- Carries the tool-spin drive sideways through a robot's wrist, between a mitre gear and a spur gear.
- Datum: the mitre gear's apex; distances run outward along the shaft.
- Mitre gear: bore 35, from 37 to 70, with a 2 mm shim behind it.
- Two taper roller bearings, 35 × 62 × 18, back to back in a sleeve, from 72 to 90 and from 282 to 300. The sleeve's bore between them is 56. Their inner rings are set back 1 mm on the inboard side, and end there at 89 and 283.
- A 2 mm preload shim goes on the inboard side of the outer bearing's inner ring.
- Spur gear: bore 35, from 300 to 340.
- Both gears use 10 × 8 × 25 keys, and self-locking slotted nuts M35 × 1.5, 8 thick, hold each end.
- Torque: 193 N·m, reversing.
- Grease bath; 120 a year.

Everything on this shaft has a 35 mm bore, so it can be almost symmetrical: a 41 mm collar in the middle and a 35 mm seat on each side. The collar runs from 89 to 281. Each nut draws its gear and bearing ring against it, and the two shims set mesh and preload separately.

A 3 mm step is enough for the rings to stop on, and it leaves 7.5 mm to the sleeve all round. The shaft is 323 long, from 27 to 350, so each thread stands about 2 mm past its nut.

At 193 N·m the 35 mm seats see 23 MPa of shear before the keyways. I turn it from 42CrMo4, mill both keyways from one side in one set-up, and grind the seats so that the gears press on true.

CAD program (build123d, mm):

```python
"""Cross shaft."""

import math
from typing import NamedTuple
from build123d import *

LEAD = 1  # lead-in chamfer of bores and spigots
EDGE_BREAK = 0.5
TIGHT = 0.02
WAYS = {"x": Vector(1, 0, 0), "y": Vector(0, 1, 0), "z": Vector(0, 0, 1)}


def way(name):
    """The unit vector for "+x", "-y" and so on."""
    return WAYS[name[-1]] * (-1 if name[0] == "-" else 1)


def spot(axis, h, u=0, v=0):
    """The point h along an axis. Across x, (u, v) is (y, z); across y, (x, z); across z, (x, y)."""
    return Vector(*{"x": (h, u, v), "y": (u, h, v), "z": (u, v, h)}[axis[-1]])


def outline(corners, place):
    """A sketch through corners (u, v, c): c > 0 rounds the corner, c < 0 chamfers it. place puts (u, v) in space."""
    points, stops = [place(*c[:2]) for c in corners], []
    for k, (p, corner) in enumerate(zip(points, corners)):
        c = corner[2] if len(corner) > 2 else 0
        back, on = (points[k - 1] - p).normalized(), (points[(k + 1) % len(points)] - p).normalized()
        half = math.radians(back.get_angle(on)) / 2
        leg = c / math.tan(half) if c > 0 else -c
        crown = p + (back + on).normalized() * (c / math.sin(half) - c) if c > 0 else None
        stops.append((p + back * leg, crown, p + on * leg))
    edges = []
    for k, (start, crown, end) in enumerate(stops):
        if crown is not None:
            edges.append(Edge.make_three_point_arc(start, crown, end))
        elif (end - start).length > 1e-6:
            edges.append(Edge.make_line(start, end))
        if ((following := stops[(k + 1) % len(stops)][0]) - end).length > 1e-6:
            edges.append(Edge.make_line(end, following))
    return Face(Wire(edges))


def oblong(u0, u1, v0, v1, r=0):
    return [(u0, v0, r), (u1, v0, r), (u1, v1, r), (u0, v1, r)]


def prism(corners, axis, a, b, edge=0, draft=0):
    """An outline extruded from a to b, with rounded edges, or with draft toward b."""
    with BuildPart() as feature:
        sketch = outline(corners, lambda u, v: spot(axis, a, u, v))
        along = way(axis) * math.copysign(1, b - a)
        extrude(sketch if sketch.normal_at().dot(along) > 0 else -sketch, abs(b - a), taper=draft)
        if edge:
            fillet([e for e in feature.edges() if abs((e @ 0 - e @ 1).dot(along)) < 1e-6], edge)
    return feature.part


def lathe(profile, axis="z", at=(0, 0)):
    """A profile of (radius, height, corner) revolved about an axis."""
    sketch = outline(profile, lambda r, h: spot(axis, h, at[0] + r, at[1]))
    return Solid.revolve(sketch, 360, Axis(spot(axis, 0, *at), way(axis)))


def pad(corners, axis, a, b, edge=0, draft=0, mode=Mode.ADD):
    add(prism(corners, axis, a, b, edge, draft), mode=mode)


def spin(profile, axis="z", at=(0, 0), mode=Mode.ADD):
    add([lathe(profile, axis, p) for p in (at if isinstance(at, list) else [at])], mode=mode)


def drill(patterns):
    tools = []
    for holes in patterns:
        r, core, full = holes.d / 2, holes.drill() / 2, holes.depth - 0.5 * holes.fine
        end = holes.depth + 3 * holes.pitch
        plain = [(0, 1), (r + EDGE_BREAK + 1, 1), (r, -EDGE_BREAK)] if holes.broken else [(0, 1), (r, 1)]
        mouth = [(0, 1), (holes.sink / 2, 1), (holes.sink / 2, -holes.sunk), (r, -holes.sunk)] if holes.sink else plain
        thread = [(r, -full), (core, -full)] if core < r else []
        tool = lathe([*mouth, *thread, (core, -end), (0, -end - 0.6 * core)])
        tools += [tool.moved(place) for place in holes.places(holes.sunk)]
    if tools:
        add(tools, mode=Mode.SUBTRACT)


class Turned(NamedTuple):
    """A turned piece along z: its diameters outside and inside as (d, from, to), and its chamfers."""

    outside: list
    inside: list = []
    edge: float = LEAD


def flank(steps, edge, inward=False):
    """The corners (radius, z) of a row of diameters, with a chamfer on each edge that stands out."""
    out, sign = [], -1 if inward else 1
    for k, (d, a, b) in enumerate(steps):
        falls = [sign * (d - steps[n][0]) / 2 if 0 <= n < len(steps) else 2 * edge for n in (k - 1, k + 1)]
        first, last = (edge if fall > 1.5 * edge else 0 for fall in falls)
        out += [(d / 2 - sign * first, a), (d / 2, a + first)][not first:] + [(d / 2, b - last), (d / 2 - sign * last, b)][:1 + bool(last)]
    return out


def turn(shape):
    inside = flank(shape.inside, shape.edge, True) if shape.inside else [(0, shape.outside[0][1]), (0, shape.outside[-1][2])]
    spin(flank(shape.outside, shape.edge) + inside[::-1])


GEAR_WIDTH = 40
KEY = (10, 8, 25)  # DIN 6885 A for a shaft of 35: width, height, length
KEYWAY_SHAFT, KEYWAY_HUB = 5, 3.3


class Bevel(NamedTuple):
    """A mitre gear; heights count from its apex."""

    module: float
    teeth: int
    face: float
    bore: float
    hub: float
    toe: float
    back: float


LARGE_BEVEL = Bevel(6, 30, 30, 90, 116, 76, 118)
SMALL_BEVEL = Bevel(5, 20, 22, 35, 54, 37, 70)
MESH_SHIM = 2  # behind each bevel, ground to set its mounting distance
SMALL_SEAT = SMALL_BEVEL.back + MESH_SHIM
LARGE_KEY, SMALL_KEY = ((gear.toe + gear.back) / 2 for gear in (LARGE_BEVEL, SMALL_BEVEL))
SHAFT_NUTS = {35: (1.5, 52, 8), 60: (2, 80, 11)}  # DIN 981: pitch, outside, width
SMALL_END = SMALL_BEVEL.toe - SHAFT_NUTS[35][2] - 2


def hub_keyway(d, a, b, over=1):
    pad(oblong(0, d / 2 + KEYWAY_HUB, -KEY[0] / 2, KEY[0] / 2), "z", a - over, b + over, mode=Mode.SUBTRACT)


def key_shape(d, z, length=KEY[2]):
    """A key on the +x side of a shaft along z."""
    floor = d / 2 - KEYWAY_SHAFT
    return prism(oblong(-KEY[0] / 2, KEY[0] / 2, z - length / 2, z + length / 2, KEY[0] / 2), "x", floor, floor + KEY[1])


class Bearing(NamedTuple):
    bore: float
    outside: float
    width: float
    taper: bool = False
    proud: float = 0  # how far the inner ring stands out on each side


TAPER_35 = Bearing(35, 62, 18, True)
CONE_SET_BACK = 1
CROSS_GEAR_Y = 300
NEAR_CUP = SMALL_SEAT + TAPER_35.width
FAR_CUP = CROSS_GEAR_Y - TAPER_35.width
CROSS_COLLAR, CROSS_NUT = (NEAR_CUP - CONE_SET_BACK, FAR_CUP + CONE_SET_BACK - MESH_SHIM), CROSS_GEAR_Y + GEAR_WIDTH
CROSS_THREADS = [(35, SHAFT_NUTS[35][0], SMALL_END, SMALL_BEVEL.toe + 2), (35, SHAFT_NUTS[35][0], CROSS_NUT - 2, CROSS_NUT + SHAFT_NUTS[35][2] + 2)]
CROSS_SHAFT = Turned([(35 + TIGHT, SMALL_END, CROSS_COLLAR[0]), (41, *CROSS_COLLAR), (35 + TIGHT, CROSS_COLLAR[1], CROSS_THREADS[1][3])], edge=0.5)
CROSS_KEYS = [(35, SMALL_KEY), (35, CROSS_GEAR_Y + GEAR_WIDTH / 2)]
shape = CROSS_SHAFT
holes = ()
keys = CROSS_KEYS
reliefs = ()
keyway = ()

with BuildPart() as piece:
    turn(shape)
    for d, a, b in reliefs:
        spin(oblong(d / 2, d, a, b), mode=Mode.SUBTRACT)
    if keyway:
        hub_keyway(*keyway, over=0)
    for seat in keys:
        add(key_shape(*seat), mode=Mode.SUBTRACT)
    drill(holes)

result = piece.part
```
